- Joins a removable tailplane to the top of a UAV's fin; one per aircraft, 12 a year.
- Datum: the centre of the tailplane's underside, heights measured from there.
- Below: an upright aluminium tube, 19 outside and 17 inside, whose end is 11 mm down.
- Above: four M4 screws on a 26 × 26 mm square, coming down through 6 mm aluminium sleeves that press on this part.
- In the middle: an electrical socket, 12 mm across and 11 long, flush with the top. Its lead runs down the tube.
- Load: 75 N up or down, and 8 N m of tilt when only one half of the tailplane lifts.
- Outdoors, with engine vibration.

Everything but the four screws lies on one axis, so this is a turned part, cut from 6061 bar. The screw holes are drilled and tapped in a jig.

A 16.8 mm spigot leaves 0.1 mm a side for epoxy in the tube. At 36 mm long it offers about 1,900 mm² of bond. A 22 mm shoulder rests on the tube's end, so the height doesn't depend on the glue.

The flange is 48 mm across, which leaves 3.6 mm of metal outside each hole. It is 6 mm thick, or one and a half diameters of M4 thread. Tilt pulls each screw on one side by 8,000 / 26 / 2 = 154 N.

A 12.2 mm bore runs right through for socket and lead. The spigot that remains sees 8,000 / 336 = 24 MPa.

The model, in FreeCAD:

```python
"""Tail saddle."""

import FreeCAD as App
import Part
from FreeCAD import Vector

FIN_TOP = 800
CAP_T = 6
TAIL_SADDLE, TAIL_SADDLE_NECK, TAIL_SADDLE_SPIGOT, TAIL_SADDLE_BORE = (48, 6), 22, (16.8, 36), 12.2
UNDERSIDE = 8
TAIL_Z = 825
TAIL_BOLTS = (26, 26)


def corners(size, x=0, y=0):
    return [(x + i * size[0] / 2, y + j * size[1] / 2) for i in (-1, 1) for j in (-1, 1)]


def rod(a, b, d):
    """A round bar from a to b."""
    a, b = Vector(*a), Vector(*b)
    return Part.makeCylinder(d / 2, (b - a).Length, a, b - a)


def turned(outline):
    """A piece turned about z from its outline of (radius, z)."""
    points = [Vector(r, 0, z) for r, z in outline]
    face = Part.Face(Part.makePolygon(points + points[:1]))
    return face.revolve(Vector(0, 0, 0), Vector(0, 0, 1), 360)


FIN_SPAR_TOP = FIN_TOP + CAP_T


def tail_saddle_outline():
    """(radius, z) from the spigot's end to the face that carries the tailplane."""
    (d, t), (spigot, length), shoulder = TAIL_SADDLE, TAIL_SADDLE_SPIGOT, FIN_SPAR_TOP - TAIL_Z + UNDERSIDE
    return [(spigot / 2 - 0.5, shoulder - length), (spigot / 2, shoulder - length + 0.5), (spigot / 2, shoulder), (TAIL_SADDLE_NECK / 2, shoulder),
            (TAIL_SADDLE_NECK / 2, -t), (d / 2, -t), (d / 2, 0)]


outline = tail_saddle_outline()
saddle = turned([(TAIL_SADDLE_BORE / 2, outline[0][1]), *outline, (TAIL_SADDLE_BORE / 2, 0)])
for x, y in corners(TAIL_BOLTS):
    saddle = saddle.cut(rod((x, y, 0), (x, y, -TAIL_SADDLE[1]), 4))

result = saddle
Part.show(result)
```
